This is the first of two layers on the steel handle of long-reach pliers. It holds to the steel, carries the second layer, and shows as a red collar at the front.

The steel, in mm behind the pivot and out from the tool's middle line, then width×thickness:
- 158, 14.4: 8×7.8
- 181, 15.9: 8×7.5
- 240, 20.2: 8×7.2
- 258, 22: 8×7.4
- 276, 24.3: 8×7.8
- 294, 25.4: 7.4×8.4
- 312, 25: 6×8.2, then a rounded end at 317

The widths are at mid-thickness; from there both sides lean in by 5°. The corners are rounded, by 3 mm on the outer side and 1.3 mm toward the middle line.

The second layer is moulded over yours from 168 on. Its outside lies above the steel by 1.4 mm at 168, 1.7 at 181, 2.2 at 240, 2.4 at 258, 2.6 from 276 to 294, and 2.4 at 312. The moulding pressure may not push the handle against the mould's wall.

A hand squeezes with 100 N and also pulls the tool backward. Expect oil and grease. 40,000 a year.

TPU bears oil, and moulding it straight over the handle leaves no gap to slip in. The steel grows from 7.2 to 8.4 mm thick toward its end, so the closed layer catches there when it is pulled backward.

The wall is 0.7 mm from the collar to 181 mm, and grows to 1 mm from 240 mm on. That leaves the rest of the depth to the second layer.

A long handle would bend under the pressure of the melt. Pins in the mould therefore hold the steel by its corners at 240, 276 and 312 mm. They leave twelve 2 mm holes, which the second layer fills and so keys itself.

For the second moulding, eight round pips stand on this layer, four each at 258 and 294 mm. Their tops end 0.7 mm below the finished surface. At the pips the handle can shift by no more than that. They stay hidden unless it shifts the whole way; then a top meets the mould's wall and shows as a red dot.

The model, in FreeCAD:

```python
"""Inner grip. The first coat runs the whole length of the handle; its front end shows as a collar."""

import FreeCAD as App
import Part
from FreeCAD import Vector
from math import cos, radians, sin, tan

DRAFT = 5
BACK_R, INNER_R = 3, 1.3  # corner radii of the steel, on its outer side and toward the tool's middle line
COLLAR = (-158, 14.4, 8, 7.8, 0.7, 0)
LIP = (-181, 15.9, 8, 7.5, 0.7, 1)
WAVE = [(-240, 20.2, 8, 7.2, 1, 1.2), (-258, 22, 8, 7.4, 1, 1.4), (-276, 24.3, 8, 7.8, 1, 1.6),
        (-294, 25.4, 7.4, 8.4, 1, 1.6), (-312, 25, 6, 8.2, 1, 1.4)]
END_ROUND, END_SLOPE = 5, 0.08  # the handle's rounded end, and how it turns inward
PIN_D, PIN_IN = 2, 1.4  # pins of the first mould hold the steel by its four corners; the outer grip fills their holes
PIP_R, PIP_COVER = 1.5, 0.7  # pips on the inner grip keep the handle off the wall of the second mould
MAX_DEGREE = 8  # of the lofted surfaces


def section(x, inner, outer, h, draft, ridge_r, back_r, inner_r):
    """A forged section from inner to outer, drafted both ways from the parting, with rounded corners."""
    lean = h / 2 * tan(radians(draft))
    points = [Vector(x, *p) for p in ((outer, 0), (outer - lean, h / 2), (inner + lean, h / 2), (inner, 0),
                                      (inner + lean, -h / 2), (outer - lean, -h / 2))]
    radii = (ridge_r, back_r, inner_r, ridge_r, inner_r, back_r)
    corners = []
    for i, (p, r) in enumerate(zip(points, radii)):
        back = (points[i - 1] - p).normalize()
        ahead = (points[(i + 1) % len(points)] - p).normalize()
        half = back.getAngle(ahead) / 2
        middle = p + (back + ahead).normalize() * (r / sin(half) - r)
        corners.append((p + back * (r / tan(half)), middle, p + ahead * (r / tan(half))))
    edges = []
    for i, ((start, middle, end), r) in enumerate(zip(corners, radii)):
        if r:
            edges.append(Part.Arc(start, middle, end).toShape())
        edges.append(Part.LineSegment(end, corners[(i + 1) % len(corners)][0]).toShape())
    return Part.Wire(edges)


def shank_section(x, y, w, h, coat=0, size=1):
    """Across the shank at x, grown by a coat that smooths the parting ridge; size shrinks it at the rounded end."""
    a, h, back_r, inner_r = (size * v for v in (w / 2 + coat, h + 2 * coat, BACK_R + coat, INNER_R + coat))
    return section(x, y - a, y + a, h, DRAFT, h / 2 if coat else 0, back_r, inner_r)


def handle(layers):
    """The steel handle (0), or the solid within its first grip layer (1)."""
    rows = [(*row[:4], sum(row[4:4 + layers])) for row in [COLLAR, LIP] + WAVE]
    sections = [shank_section(*row) for row in rows]
    x, y, w, h, coat = rows[-1]
    end = [((END_ROUND + coat) * sin(radians(a)), cos(radians(a))) for a in (0, 22, 44, 64, 82)]
    end_sections = [shank_section(x - d, y - d * END_SLOPE, w, h, coat, size) for d, size in end]
    front = Part.makeLoft(sections[:1 - len(WAVE)], True, True, False, MAX_DEGREE)
    wave = Part.makeLoft(sections[-len(WAVE):], True, False, False, MAX_DEGREE)
    tip = Part.makeLoft(end_sections, True, False, False, MAX_DEGREE)
    return front.fuse(wave).fuse(tip)


def first_coat():
    """The solid within the inner grip, with its pips and the holes that the mould's pins leave."""
    body = handle(1)
    for x, y, w, h, *walls in WAVE[1::2]:
        out = sum(walls) - PIP_COVER - PIP_R
        pips = [p for side in (-1, 1) for p in ((x, y + side * (w / 2 + out), 0), (x, y, side * (h / 2 + out)))]
        body = body.multiFuse([Part.makeSphere(PIP_R, Vector(*p)) for p in pips])
    for x, y, w, h, *walls in WAVE[::2]:
        for side in (-1, 1):
            pin = Part.makeCylinder(PIN_D / 2, 2 * h, Vector(x, y + side * (w / 2 - PIN_IN), -h))
            body = body.cut(pin)
    return body


result = first_coat().cut(handle(0))
Part.show(result)
```
